The bell is the turning top of a drone's outrunner motor: it joins magnets, shaft and propeller at up to 4,100 rpm, with 41 N of lift and 1.1 N m. Heights count from the motor's base: the magnet ring, 68 mm outside and 65 mm in the bore, ends at 22.5 mm, the coils reach 21 mm inside a 60 mm stator, a spring washer on the upper bearing's inner ring, under 9 mm across, needs a face at 20.5 mm, and the 6 mm press-fit shaft has a 7 mm head whose underside lies at 26 mm. The propeller seats at 27 mm with two M3 screws 12 mm apart, the windings need cooling air, rain may enter, and 1,800 bells are needed a year.

Everything here must run true to one axis, so the bell is turned from 7075-T6 and its holes are added afterwards.

The propeller pulls upward. I recess the shaft's head into the top, so lift draws the bell against that head and the press fit need not carry it alone. Below, an 8.5 mm nose bears on the spring washer and, through it, only on the inner ring.

A lip 64.95 mm across centres the magnet ring, and a shoulder at 22.5 mm sets its height. The disc between hub and rim is 2.5 mm thick and clears the coils by 2.5 mm.

Six 15 mm holes let air through to the windings. They leave 5 mm spokes, and 1.1 N m at their 20 mm radius is only about 9 N on each. The 20 mm hub stays solid around the propeller screws and gives them 6 mm of thread.

The model, in CadQuery:

```python
"""Motor bell."""

import cadquery as cq

MOTOR_D = 68
MOTOR_H = 27
BASE_H = 20
SHAFT_D = 6
PRELOAD_GAP = 0.5
RING_BORE = 65
RING_TOP = 22.5
BELL_TOP, BELL_UNDER, BELL_HUB_D, BELL_NOSE_D, BELL_LIP_D, BELL_CHAMFER = 26, 23.5, 20, 8.5, 61, 2
BELL_VENTS, BELL_VENT_R, BELL_VENT_D = 6, 20, 15
BELL_NOSE_Z = BASE_H + PRELOAD_GAP
SHAFT_HEAD_D = 7
PROP_SCREW_X = 6


def turned(*profile):
    """A solid of revolution about z, from (diameter, z) corners."""
    return (
        cq.Workplane("XZ")
        .polyline([(d / 2, z) for d, z in profile])
        .close()
        .revolve(360, (0, 0, 0), (0, 1, 0))
    )


RING_SEAT = RING_BORE - 0.05

bell = turned(
    (SHAFT_D, BELL_NOSE_Z), (BELL_NOSE_D, BELL_NOSE_Z), (BELL_NOSE_D, BASE_H + 1), (BELL_HUB_D, BASE_H + 1), (BELL_HUB_D, BELL_UNDER), (BELL_LIP_D, BELL_UNDER),
    (BELL_LIP_D, BASE_H), (RING_SEAT - 0.6, BASE_H), (RING_SEAT, BASE_H + 0.3), (RING_SEAT, RING_TOP), (MOTOR_D, RING_TOP), (MOTOR_D, BELL_TOP - BELL_CHAMFER),
    (MOTOR_D - 2 * BELL_CHAMFER, BELL_TOP), (BELL_HUB_D, BELL_TOP), (BELL_HUB_D, MOTOR_H), (SHAFT_HEAD_D + 0.2, MOTOR_H),
    (SHAFT_HEAD_D + 0.2, BELL_TOP), (SHAFT_D, BELL_TOP),
)
vents = (
    cq.Workplane("XY")
    .polarArray(BELL_VENT_R, 30, 360, BELL_VENTS)
    .circle(BELL_VENT_D / 2)
    .extrude(MOTOR_H)
)
screws = (
    cq.Workplane("XY")
    .pushPoints([(PROP_SCREW_X, 0), (-PROP_SCREW_X, 0)])
    .circle(1.5)  # M3
    .extrude(MOTOR_H)
)

result = bell.cut(vents).cut(screws)
```
